We need the beam that carries a wafer cassette out from an elevator carriage, 120 a year. Datum: the axis of the post at its free end, y positive away from the carriage.
- Carriage, against the underside: M10 bolts at x ±41.5, y -233 and x ±18.5, y -229.
- Post, on the top: 45 mm across, four M5 x 16 cap screws at x ±12, y ±12, entering it by 8 to 13 mm; two 4 mm dowels at x ±17 stand 4 mm out of it.
- Circuit board under the beam, 63.5 x 91, centred at y -85, on 4 mm spacers: M3 x 12 screws at x ±27.3, y -43.8 and -126.2, entering 6 mm. Two 1.7 mm cables pass through the beam beside the board's end nearest the post, in a grommet for a 6 mm hole in 5 mm plate, and need room behind the board.
- Load: 25 N down at the datum. Sink at most 0.3 mm, measured 84 mm beyond it. Thickness up to 16 mm. Clean room.

Sink decides this part; the stress is only about 3 MPa. I mill it from 6061-T6 plate and anodise it, since 120 a year doesn't pay for a casting.

The outline tapers from 115 mm at the root, where bending is greatest, to 46.5 at the tip. It is 13 thick, with a pocket of 48.5 x 181 x 8 in the underside. With a second moment averaging 12,000 mm⁴, 25 × 229³ / (3 × 69,000 × 12,000) gives 0.12 mm at the post and about 0.20 at 84 mm beyond. The pocket gives the cables and solder joints their room, saves 190 g, and leaves the 5 mm floor that the grommet grips.

The board's threads run in the full-depth sides, tapped 7.5 deep. Carriage holes are 12.5, so the arm can be aligned. Counterbores 5.5 deep sink the post screws' heads. The dowel holes are blind, reamed to 4.03 and 6 deep. Pocket corners have a 6 mm radius for the cutter.

The model, in CadQuery:

```python
"""Arm, modelled upside down: z = 0 is its top, where the post stands, and z runs down toward the board."""

import cadquery as cq

POST_SQUARE = 24
DOWELS = [(-17, 0), (17, 0)]
DOWEL_D = 4
DOWEL_SLIP = DOWEL_D + 0.03
DOWEL_IN = 6
ARM_T, TIP_Y, TIP_W, TIP_R = 13, 25, 46.5, 14
ROOT_Y, ROOT_W, ROOT_R = -249, 115, 13
ROOT_HOLES = [(side * x, y) for x, y in ((41.5, -233), (18.5, -229)) for side in (-1, 1)]
ROOT_HOLE = 12.5  # for the carriage's ISO 4762 M10 bolts and their washers, with room to align the arm
POCKET_W, POCKET_L, POCKET_Y, POCKET_R, POCKET_DEPTH = 48.5, 181, -122.5, 6, 8
GROMMET_AT = (11, -36.5)
GROMMET_HOLE = 6
BOARD_TAP, BOARD_DRILL = 7.5, 9
BOARD_Y = -85
BOARD_HOLES = [(sx * 27.3, sy * 41.2) for sy in (-1, 1) for sx in (-1, 1)]
CLEAR = {3: 3.4, 4: 4.5, 5: 5.5}
CORE = {3: 2.5, 4: 3.3, 5: 4.2}
CBORE, CBORE_DEPTH = 10, 5.5  # for the post screws
REAM_STOCK, REAM_SHORT = 0.2, 0.5  # a reamed hole is drilled this much smaller and deeper
POST_SCREWS = [(sx * POST_SQUARE / 2, sy * POST_SQUARE / 2) for sx, sy in ((1, 1), (-1, 1), (-1, -1), (1, -1))]


def reamed(d, depth):
    """The sizes of a blind reamed hole, for cboreHole."""
    return round(d - REAM_STOCK, 1), d, depth, depth + REAM_SHORT


arm = (
    cq.Workplane("XY")
    .polyline([(-ROOT_W / 2, ROOT_Y), (ROOT_W / 2, ROOT_Y), (TIP_W / 2, TIP_Y), (-TIP_W / 2, TIP_Y)])
    .close()
    .extrude(ARM_T)
    .edges("|Z").edges("<Y").fillet(ROOT_R)
    .edges("|Z").edges(">Y").fillet(TIP_R)
)

pocket = cq.Sketch().rect(POCKET_W, POCKET_L).vertices().fillet(POCKET_R)
arm = (
    arm.faces(">Z").workplane(origin=(0, POCKET_Y, ARM_T))
    .placeSketch(pocket)
    .cutBlind(-POCKET_DEPTH)
)

arm = (
    arm.faces("<Z").workplane(origin=(0, 0, 0))
    .pushPoints(DOWELS)
    .cboreHole(*reamed(DOWEL_SLIP, DOWEL_IN))
)

arm = (
    arm.faces(">Z").workplane(origin=(0, 0, ARM_T))
    .pushPoints(ROOT_HOLES)
    .hole(ROOT_HOLE)
    .faces(">Z").workplane(origin=(0, 0, ARM_T))
    .pushPoints(POST_SCREWS)
    .cboreHole(CLEAR[5], CBORE, CBORE_DEPTH)
    .faces(">Z").workplane(origin=(0, BOARD_Y, ARM_T))
    .pushPoints(BOARD_HOLES)
    .cboreHole(CORE[3], 3, BOARD_TAP, BOARD_DRILL)
    .faces(">Z").workplane(origin=(0, 0, ARM_T))
    .pushPoints([GROMMET_AT])
    .hole(GROMMET_HOLE)
)

result = arm
```
